- Fixed half of the slide by which a 1.1 kg sensor module hangs under a drone. Crews push the module in from the front by feel.
- Datum: the carrier plate's underside, on the centre line at the front; y aft, depths downward.
- Plate: M3 screws from above at x = ±19.5, y = 5, 26 and 53.
- The module's shoe has a 60 degree dovetail, 29.4 wide at its top, which lies 2.0 deep; it reaches down to 6.8. Below it a flange ±19 wide spans 6.8 to 8.8 deep and must stop at y = 56; only a tongue ±12 wide, ±15.1 at its root, runs on to y = 59.5.
- A gate slides across the front at y = 0; a connector stands behind y = 60, and its snout, ±5.9 wide and 2.3 to 6.5 deep, reaches forward in the groove to y = 49.3.
- When home, the module must be free of play, using one hand key from the right.
- Hard landing: about 510 N down and 140 N aft. Dusty; 400 a year.

A dovetail guides the module in one move and carries its weight on two long flanks until the clamp screw is tight. The receiver is milled from 6061 and anodised, 46 x 60 and 6.5 thick.

The groove is 30 wide at its top and 4.7 deep, which gives the shoe 0.2 of play to slide in dust. At the front it flares by 2 a side over 8 mm, so that a module offered slightly askew finds its way.

Cheeks at least 6 thick at the mouth and 8 behind the flare flank the groove. The plate's screws enter them directly, so the downward load doesn't have to cross the 1.8 roof. The roof does tie the cheeks together: in the hard landing the 60 degree flanks push them apart with 255 x tan 60 = 440 N a side. With the flanks' offset from the screws that bends it by about 3 N m, or 92 MPa over its length of 60, a third of 6061-T6's yield.

At the rear two lugs stand 2 below the underside and meet the shoe's flange at y = 56. This metal stop takes the aft push of a landing and spares the connector.

An M3 thread from the right, at y = 34 and 3.8 below the plate, takes a screw that bears on the dovetail and wedges out the play. It lifts the module against the roof and presses it onto the left flank; the right flank then stands about 0.55 clear, and the screw's tip carries that side. In the hard landing that is 255 N down and, without friction, 440 N along the screw: 51 and 88 MPa on an M3's 5 mm², which steel bears easily. The tip may dent the shoe, so the screw must be retightened after such a landing; if it comes loose, the right flank catches the module.

The part in OpenSCAD (millimetres):

```openscad
/*
Receiver. Its mouth is flared, and two lugs at its rear stop the shoe.

Drawn in the drone's coordinates: x to the right as one faces the front, y (u) aft, z (v) up.
The brief's datum lies at x = 0, y = -62, z = -35.5.
*/

$fn = 96;
eps = 0.01;

BELLY = -14.5;
SPACER_L = 8;
MOUNT_T = 1.5;
DAMPER_H = 10;
OUTRIGGER_V = BELLY - SPACER_L;
PLATE_V = OUTRIGGER_V - MOUNT_T - DAMPER_H;
MOUNT_V = PLATE_V - MOUNT_T;
RECEIVER_X = 23;
RECEIVER_U = [-62, -2];
RECEIVER_T = 6.5;
DOVETAIL_W = 30;
DOVETAIL_H = 4.7;
RECEIVER_SCREW_X = 19.5;
RECEIVER_SCREW_U = [-36, -9];
BLOCK_SCREW_U = -57;

// mouth, end stop and clamp screw of the dovetail
FLARE = 2;
FLARE_L = 8;
STOP_U = -6;
STOP_X = 16;
STOP_H = 2;
SHOE_CLAMP = [-28, -39.3];

SCREW_D = 3;
CORNER_R = 2;

DOVETAIL_V = MOUNT_V - RECEIVER_T + DOVETAIL_H;
low = MOUNT_V - RECEIVER_T;
u0 = RECEIVER_U[0];
u1 = RECEIVER_U[1];

function symmetric(half) =
    concat(half, [for (i = [len(half) - 1 : -1 : 0]) [-half[i][0], half[i][1]]]);

module rectangle(a0, a1, b0, b1, radius) {
    translate([a0 + radius, b0 + radius])
        offset(r = radius)
            square([a1 - a0 - 2 * radius, b1 - b0 - 2 * radius]);
}

// A hole from z = 0 down, open at the top
module drill(d, depth) {
    translate([0, 0, -depth])
        cylinder(d = d, h = depth + eps);
}

// A 60 degree dovetail, widest at its top, running forward from u
module dovetail(top, bottom, width, u, length) {
    translate([0, u, 0])
        rotate([90, 0, 0])
            linear_extrude(length)
                polygon(symmetric([
                    [width / 2 - (top - bottom) / tan(60), bottom],
                    [width / 2, top]
                ]));
}

module receiver() {
    difference() {
        translate([0, 0, low - STOP_H])
            linear_extrude(RECEIVER_T + STOP_H)
                rectangle(-RECEIVER_X, RECEIVER_X, u0, u1, CORNER_R);

        // Underside, around the two lugs
        translate([0, 0, low - STOP_H - eps])
            linear_extrude(STOP_H + eps)
                polygon(symmetric([
                    [RECEIVER_X + eps, u0 - eps],
                    [RECEIVER_X + eps, STOP_U],
                    [STOP_X, STOP_U],
                    [STOP_X, u1 + eps]
                ]));

        dovetail(DOVETAIL_V, low - eps, DOVETAIL_W, u1 + eps, u1 - u0 + 2 * eps);

        // Flared mouth
        for (side = [-1, 1])
            translate([side * DOVETAIL_W / 2, u0 + FLARE_L, 0])
                rotate([0, 0, side * atan2(FLARE, FLARE_L)])
                    translate([-side * DOVETAIL_W / 4, 0, 0])
                        dovetail(DOVETAIL_V, low - eps, DOVETAIL_W / 2, FLARE, 2 * FLARE_L);

        // Receiver and gate block screws
        for (side = [-1, 1], u = concat(RECEIVER_SCREW_U, [BLOCK_SCREW_U]))
            translate([side * RECEIVER_SCREW_X, u, MOUNT_V])
                drill(SCREW_D, RECEIVER_T + eps);

        // Clamp screw
        translate([RECEIVER_X, SHOE_CLAMP[0], SHOE_CLAMP[1]])
            rotate([0, 90, 0])
                drill(SCREW_D, RECEIVER_X - DOVETAIL_W / 2 + 2.5);
    }
}

receiver();
```
